We need the wall between wet ice chambers and dry machinery, which is also the cabinet's middle upright. Datum: left front bottom corner, x right, y back, z up. Wet face x 467.5; front plane y 20, rear plane y 636, lid underside z 977.

- Base: deck z 27, fixings x 449, y 200, 380, 600; front face y 21.5, fixing x 456, z 14.
- Two chambers, 250 N each on this side, standing on ledges spot-welded to the wet face: y 135 to 585, tops at z 86 and 538. Screws pass through into the chambers: y 150, 360, 560 at z 95 and 547.
- Pipes, in bushings for 16 mm holes: y 199.5 and 424.5, z 486.6 and 938.6. Cables, likewise: y 611, z 150, 520, 950.
- Front, screws passing through: x 420, z 234, 468, 702.
- Front, screws ending here: x 421, z 125.4 and every 234 (four); x 456, z 75 to 875 every 200; (425, 967.5); (457, 946).
- Rear, ending here: x 455, z 170, 480, 790, 967.
- M5 earth stud: y 520, z 900.

1,500 a year.

One face is always wet, so I use 304 stainless, 1.5 mm thick, laser-cut and bent. Making wall and upright from one sheet leaves no seam for water to pass at the front.

The front flange is 59.5 mm wide, from x 408 to the wet face, because it must hold screw columns from x 420 to 457. It runs down to z 0 over the front of the base, where a screw ties it. At the rear a 20 mm flange takes the panel screws. Both flanges stiffen the tall flat wall. A 30 mm foot turns into the dry bay, so its three screws stay out of the water.

The chambers' 500 N acts down in the plane of the sheet, which carries it easily. Where screws pass through to a neighbour the holes are 4.5 mm; where they end here they are 3.4 mm pilots for 4.2 mm tapping screws. Seven 16 mm holes take the bushings, and a 5 mm hole the earth stud.

The part in FreeCAD (millimetres):

```python
"""Partition. Parts the wet bay from the dry one; its front flange is the middle upright."""

import FreeCAD as App
import Part
from FreeCAD import Vector

D = 638
FRAME = 1.5  # sheet thickness, bent at its own thickness
BEND = 2 * FRAME  # outer radius of a bend
RELIEF = 0.5  # a flange stops this far short of the next bend
CLEAR = 4.5
STAINLESS_PILOT = 3.4
Y0 = 20
Y1 = D - 2
DECK, POST_H = 27, 973.5
UPRIGHT, WALL = 408, 467.5  # left edge of the middle upright; wet face of the partition
MID = 865  # middle of the ice chambers
GRILLE_X = 229
GRILLE_PITCH = 234
GRILLE_EAR = (192, 125.4)
STOREY = 452
SHELF_Z = 108
ARM_Y = 312
ROW_PITCH = 45
CUP_GRID = (16, 6)
CUP_DEEP = 35
CUP_T = 0.6
PLATEN_Z = 440
PLATEN_T = 3
GASKET_T = 2
GASKET_Z = PLATEN_Z + PLATEN_T
CUP_Z = GASKET_Z + GASKET_T
COIL_D = 12
COIL_Z = CUP_Z + CUP_DEEP + CUP_T + COIL_D / 2
GAP_Y = 611
GROMMET_HOLE = 16
CABLE_Z = (150, 520, 950)


def both(places):
    """The places in the lower chamber, then in the upper one."""
    return [(y, z + rise) for rise in (0, STOREY) for y, z in places]


# Places are (x, z) on the front and rear flanges, (y, z) on the wall and (x, y) on the foot.
ROWS_Y = [ARM_Y + (k - (CUP_GRID[1] - 1) / 2) * ROW_PITCH for k in range(CUP_GRID[1])]
GROMMETS = both([(ROWS_Y[0], COIL_Z), (ROWS_Y[-1], COIL_Z)])
GROMMETS += [(GAP_Y, z) for z in CABLE_Z]
EARTHS = [(520, 900)]
UPRIGHT_SCREWS = [(456, 14)]
PARTITION_SCREWS = [(449, y) for y in (200, 380, 600)]
LINER_SCREWS = [(MID - 409, z) for z in range(75, 900, 200)]
RAIL_SCREWS = [(457, 946)]
REAR_SCREWS = [(455, z) for z in (170, 480, 790)]
LID_REAR_SCREWS = [(455, 967)]
FASCIA_SCREWS = [(425, 967.5)]
GRILLE_SCREWS = [(GRILLE_X + GRILLE_EAR[0], k * GRILLE_PITCH + GRILLE_EAR[1]) for k in range(4)]
SHELF_LEFT_SCREWS = [(y, SHELF_Z - 13) for y in (150, 360, 560)]
CONDENSER_SCREWS = [(420, z) for z in (234, 468, 702)]


def rods(centres, axis, d):
    """Round cutters through the sheet at each place."""
    return [Part.makeCylinder(d / 2, 10, c - axis * 5, axis) for c in centres]


def between(ends, t):
    """The span of a flange between two bends."""
    return ends[0] + 2 * t + RELIEF, ends[1] - 2 * t - RELIEF


def section(path):
    """Face inside a closed path of (point, centre); a point with a centre ends a bend about it."""
    edges = []
    a = path[-1][0]
    for b, centre in path:
        if centre is None:
            edges.append(Part.makeLine(a, b))
        else:
            out = (a - centre) + (b - centre)
            middle = centre + out * ((a - centre).Length / out.Length)
            edges.append(Part.Arc(a, middle, b).toShape())
        a = b
    return Part.Face(Part.Wire(edges))


foot = between((DECK, POST_H), FRAME)[0]
start, end = between((Y0, Y1), FRAME)

# Wall with its front and rear flanges
front_bend = Vector(WALL - BEND, Y0 + BEND, foot)
rear_bend = Vector(WALL - BEND, Y1 - BEND, foot)
wall = section([
    (Vector(UPRIGHT, Y0, foot), None),
    (Vector(WALL - BEND, Y0, foot), None),
    (Vector(WALL, Y0 + BEND, foot), front_bend),
    (Vector(WALL, Y1 - BEND, foot), None),
    (Vector(WALL - BEND, Y1, foot), rear_bend),
    (Vector(WALL - 20, Y1, foot), None),
    (Vector(WALL - 20, Y1 - FRAME, foot), None),
    (Vector(WALL - BEND, Y1 - FRAME, foot), None),
    (Vector(WALL - FRAME, Y1 - BEND, foot), rear_bend),
    (Vector(WALL - FRAME, Y0 + BEND, foot), None),
    (Vector(WALL - BEND, Y0 + FRAME, foot), front_bend),
    (Vector(UPRIGHT, Y0 + FRAME, foot), None),
]).extrude(Vector(0, 0, POST_H - foot))

# Flange that stands on the deck
deck_bend = Vector(WALL - BEND, start, DECK + BEND)
deck_flange = section([
    (Vector(WALL - 30, start, DECK), None),
    (Vector(WALL - BEND, start, DECK), None),
    (Vector(WALL, start, DECK + BEND), deck_bend),
    (Vector(WALL, start, 2 * DECK), None),
    (Vector(WALL - FRAME, start, 2 * DECK), None),
    (Vector(WALL - FRAME, start, DECK + BEND), None),
    (Vector(WALL - BEND, start, DECK + FRAME), deck_bend),
    (Vector(WALL - 30, start, DECK + FRAME), None),
]).extrude(Vector(0, end - start, 0))

# The front flange runs on down past the deck
upright_foot = Part.makeBox(WALL - 4 - UPRIGHT, FRAME, foot, Vector(UPRIGHT, Y0, 0))


def front(places, d):
    """Cutters through the front flange."""
    return rods([Vector(x, Y0, z) for x, z in places], Vector(0, 1, 0), d)


def rear(places, d):
    """Cutters through the rear flange."""
    return rods([Vector(x, Y1, z) for x, z in places], Vector(0, 1, 0), d)


def side(places, d):
    """Cutters through the wall."""
    return rods([Vector(WALL, y, z) for y, z in places], Vector(1, 0, 0), d)


def deck(places, d):
    """Cutters through the flange on the deck."""
    return rods([Vector(x, y, DECK) for x, y in places], Vector(0, 0, 1), d)


holes = (
    front(UPRIGHT_SCREWS + CONDENSER_SCREWS, CLEAR)
    + deck(PARTITION_SCREWS, CLEAR)
    + side(both(SHELF_LEFT_SCREWS), CLEAR)
    + front(LINER_SCREWS + RAIL_SCREWS + FASCIA_SCREWS + GRILLE_SCREWS, STAINLESS_PILOT)
    + rear(REAR_SCREWS + LID_REAR_SCREWS, STAINLESS_PILOT)
    + side(GROMMETS, GROMMET_HOLE)
    + side(EARTHS, 5)
)
partition = wall.fuse(deck_flange).fuse(upright_foot).removeSplitter().cut(holes)

result = partition
Part.show(result)
```
